A rubber safety edge runs round each end of a driverless carrier and snaps into a holder. This is the holder's piece on the slanted corner.

- Mounting face: 192.4 mm long between its corners, 18 mm high, in 3 mm steel that can be tapped.
- At one corner the face turns by 27.9 degrees onto the side, at the other by 62.1 degrees onto the end. The pieces there must meet this one without a gap.
- The edge's foot: neck 8.8 mm wide, barbs 10.2 mm wide that catch 1.55 mm behind its shoulder, 2.6 mm deep in all. The shoulder sits 7 mm from the mounting face. Above and below the holder the edge's flanks reach back to that face, 15 mm apart.
- The edge must pull out by hand for replacement and stay in when scraped.
- 800 a year, all alike for left and right corners.

The holder has one section along its whole length, and safety edges are sold with a matching aluminium C-track. So it is sawn from that 6063 stock and drilled; a die of our own would gain nothing.

The section is 15 mm high and 7 deep. Its 1.5 mm lips leave an opening of 9 mm. The 8.8 mm neck passes, and the 10.2 mm barbs catch 0.6 mm behind each lip.

The ends are sawn at half of each turn: 13.95 degrees toward the side and 31.05 toward the end. The neighbouring tracks have the same cuts, so the joints close.

Two 4.5 mm holes, 60 mm either side of the middle, take M4 button-head screws. The back is 2 mm thick and the head 2.2 high, which leaves 0.2 mm under the foot; a cap screw would lift the edge out. The section is symmetric about its mid-height, so a piece turned over fits the opposite corner.

CAD program (OpenSCAD, mm):

```openscad
// Corner track.

$fn = 96;

CUT_X = 170; // the cut corners
CUT_Y = 90;
TRACK_BACK = 2;
CLEAR = 4.5; // M4
eps = 0.01;

CUT_ANGLE = atan2(CUT_Y, CUT_X);
CUT_L = norm([CUT_X, CUT_Y]);
END_MITRE = (90 - CUT_ANGLE) / 2;
SIDE_MITRE = CUT_ANGLE / 2;
SCREWS = [-60, 60];

TRACK_DEPTH = 7;
TRACK_WIDTH = 15;

// The whole section, from its upper half (+Z in the part).
function mirrored(half) = concat(
    [for (i = [len(half) - 1 : -1 : 0]) [half[i][0], -half[i][1]]],
    half
);

// C-track for a safety edge's snap foot
TRACK_SECTION = mirrored([
    [TRACK_BACK, 6], [5.5, 6], [5.5, 4.5],
    [TRACK_DEPTH, 4.5], [TRACK_DEPTH, TRACK_WIDTH / 2], [0, TRACK_WIDTH / 2]
]);

// A length of this section along X, its back on y = 0.
module mitred(section, length, start, end) {
    y0 = -1;
    y1 = TRACK_DEPTH + 1;
    intersection() {
        rotate([90, 0, 90])
            linear_extrude(2 * length, center = true)
                polygon(section);
        linear_extrude(TRACK_WIDTH + 2, center = true)
            polygon([
                [-length / 2 - y0 * tan(start), y0],
                [length / 2 + y0 * tan(end), y0],
                [length / 2 + y1 * tan(end), y1],
                [-length / 2 - y1 * tan(start), y1]
            ]);
    }
}

module track(length, start, end, screws) {
    difference() {
        mitred(TRACK_SECTION, length, start, end);
        for (x = screws)
            translate([x, TRACK_BACK + eps, 0])
                rotate([90, 0, 0])
                    cylinder(d = CLEAR, h = TRACK_BACK + 2 * eps);
    }
}

track(CUT_L, SIDE_MITRE, END_MITRE, SCREWS);
```
